A manipulator's outer arm runs level, then has to turn down to the joint that carries the tool. We need the piece that makes this turn, 30 times a year.

Datum: the centre of the arm's end, a 100 mm square box with 3 mm walls, closed by a 10 mm plate. The tool's axis is vertical, 580 mm further out. The seat in the joint's top flange is 421 mm below the arm's centreline. That flange has eight M8 cap screws on a 105 mm circle, with 13 mm heads, tightened from above.

It carries 105 kg on the tool's axis, and operators add up to 165 N m by pushing on the tool. A 15 mm hose loom follows the inner side of the turn and must not kink. Both ends will be welded.

Round tube suits a load that bends and twists from any side. At the end plate the moment is 105 x 9.81 x 0.57 + 165 = 752 N m. In 70 x 5 mm tube of S355 that gives 752,000 / 15,500 mm³ = 49 MPa. A diameter of 70 mm also leaves 11 mm between the tube and the screw heads, for the weld and the key.

The tube is bent twice by 45 degrees over a mandrel, at a radius of 175 mm, or 2.5 diameters. A sloping length of 150 mm between the bends gives the loom an easy path across the corner. It also saves about 60 mm of tube against a single right-angle bend of the same radius.

The level end is long enough to go through the end plate and 20 mm into the box, so the plate can be welded round it. The lower end is 140 mm straight, square to the flange. It is painted after welding.

The part in FreeCAD (millimetres):

```python
"""Drop tube. Leaves the box at the arm's end along x, and turns down by two bends of 45 degrees.

The origin is the centre of the tube's upper end, 20 mm inside the box from the brief's datum; z is up.
"""

import math
import FreeCAD as App
import Part
from FreeCAD import Vector

TERMINAL_REACH = 1100
TERMINAL_END = 520
DROP_D, DROP_WALL, DROP_BEND, DROP_SLANT, DROP_END, DROP_INSET = 70, 5, 175, 150, 140, 20
DROP_OFFSET = DROP_BEND + DROP_SLANT * math.sin(math.radians(45))
DROP_START = TERMINAL_END - DROP_INSET
DROP_RUN = TERMINAL_REACH - DROP_OFFSET - DROP_START


def bend_point(centre, angle):
    """Point on a bend's centre line, at an angle from +x towards +z."""
    a = math.radians(angle)
    return centre + Vector(DROP_BEND * math.cos(a), 0, DROP_BEND * math.sin(a))


upper = Vector(DROP_RUN, 0, -DROP_BEND)
lower = Vector(DROP_RUN + DROP_OFFSET - DROP_BEND, 0, -DROP_OFFSET)
u1, u2, u3 = [bend_point(upper, angle) for angle in (90, 67.5, 45)]
l1, l2, l3 = [bend_point(lower, angle) for angle in (45, 22.5, 0)]

path = Part.Wire([
    Part.LineSegment(Vector(0, 0, 0), u1).toShape(),
    Part.Arc(u1, u2, u3).toShape(),
    Part.LineSegment(u3, l1).toShape(),
    Part.Arc(l1, l2, l3).toShape(),
    Part.LineSegment(l3, l3 - Vector(0, 0, DROP_END)).toShape(),
])


def sweep_circle(radius):
    """Solid round bar along the path."""
    profile = Part.Wire([Part.makeCircle(radius, Vector(0, 0, 0), Vector(1, 0, 0))])
    return path.makePipeShell([profile], True, False)


drop = sweep_circle(DROP_D / 2).cut(sweep_circle(DROP_D / 2 - DROP_WALL))

result = drop
Part.show(result)
```
